After the last roller has gone into a robot gear's output bearing, this piece closes the filling hole and carries the race across it.

The hole is 6 mm in diameter and runs radially through the outer ring. Measure along it from the rollers' pitch circle, outward: the ring's outer face is at 10.5 mm and nothing may stand proud of it. The pitch circle is 59 mm across, and the 46 crossed rollers are 4 mm in diameter, in a 90° V. The inner ring comes to 0.5 mm inside the pitch circle, so stay outside that circle. A 2 mm spring pin crosses the hole at 7.5 mm, parallel to the bearing's axis.

Tilting reaches 62 N m. Grease inside must not leak out past the piece. Rollers must not feel a step. Plan for 10,000 a year.

The worst roller presses with 4 × 62/(0.0295 × 46 × sin 45°) = 258 N, and it rolls over this piece as over the ring. So it is 100Cr6, turned, hardened and ground. Its diameter is 5.99 mm, which leaves only 0.01 mm of play for a step to form.

The inner end carries the same 90° V as the ring, curved about the bearing's axis, and is ground flush with the race. In the full race the rollers give it its depth and angle, and then the spring pin holds it. Of the roller's force, 258 × sin 45° = 182 N pushes outward, which the pin takes in two sections.

The hole opens to the outside, so an O-ring with a 1 mm cord sits between race and pin. Its groove is 1.5 mm wide and 0.75 mm deep, for 25% squeeze. About 0.7 mm remains between the groove and the V's relief. The outer end stops at 10.2 mm, under the ring's face.

The part in FreeCAD (millimetres):

```python
"""Flat 17 plug."""

from math import sqrt

import FreeCAD as App
import Part
from FreeCAD import Vector

RACE_GAP = 0.5  # from the rollers' pitch circle to each ring
ROLLER_PLAY = 0.0  # in the V: the rollers are picked from graded ones, to a light preload
RELIEF_W, RELIEF_DEPTH = 1, 0.2  # the groove in a V's root, where the grinding wheel runs out
FINE, SLIGHT = 0.3, 0.2  # chamfers

# Flat 17
d = 80
race_r, roller = 59 / 2, 4
plug_d = 6
pin_r, pin_d = 37, 2

PLUG_PLAY, PLUG_SINK = 0.01, 0.1  # off a plug's diameter; its back lies this far under its ring's face, and in a flat unit SLIGHT deeper
PLUG_RING_W, PLUG_RING_DEPTH, PLUG_RING_Z = 1.5, 0.75, 4.4  # a flat unit's plug opens to the outside, so it has an O-ring between race and pin


def half_section(corners):
    """The face to revolve, through corners (r, z)."""
    points = [Vector(r, 0, z) for r, z in corners]
    return Part.Face(Part.makePolygon(points + points[:1]))


def plug_span():
    """A plug's two ends, from the middle of the race outward through its ring: both lie a little under the ring's faces."""
    return RACE_GAP + 0.1, d / 2 - race_r - SLIGHT - PLUG_SINK


def plug_section():
    (near, far), r = plug_span(), (plug_d - PLUG_PLAY) / 2
    return [(0, near), (r, near), (r, far - FINE), (r - FINE, far), (0, far)]


def plug_vee():
    """The ring's own raceway as the plug sees it: across the ring, and out from the middle of the race."""
    reach = (roller + ROLLER_PLAY) / sqrt(2)
    lower = [(-(reach - RACE_GAP), RACE_GAP), (-RELIEF_W / 2, reach - RELIEF_W / 2), (-RELIEF_W / 2, reach + RELIEF_DEPTH)]
    return lower + [(-x, z) for x, z in reversed(lower)]


def plug_groove():
    """Floor radius and the two walls of a flat unit's O-ring groove."""
    return plug_d / 2 - PLUG_RING_DEPTH, PLUG_RING_Z - PLUG_RING_W / 2, PLUG_RING_Z + PLUG_RING_W / 2


# Its V is ground flush with the ring's, on a setting pin; once the race is full, the rollers give it its depth and angle, and the spring pin goes in
body = half_section(plug_section()).revolve(Vector(0, 0, 0), Vector(0, 0, 1), 360)
raceway = half_section(plug_vee()).revolve(Vector(0, 0, -race_r), Vector(1, 0, 0), 360)
pin_hole = Part.makeCylinder(pin_d / 2, 2 * plug_d, Vector(-plug_d, 0, pin_r - race_r), Vector(1, 0, 0))
floor, low, high = plug_groove()
groove = half_section([(floor, low), (plug_d, low), (plug_d, high), (floor, high)]).revolve(Vector(0, 0, 0), Vector(0, 0, 1), 360)

result = body.cut(raceway).cut(pin_hole).cut(groove).removeSplitter()
Part.show(result)
```
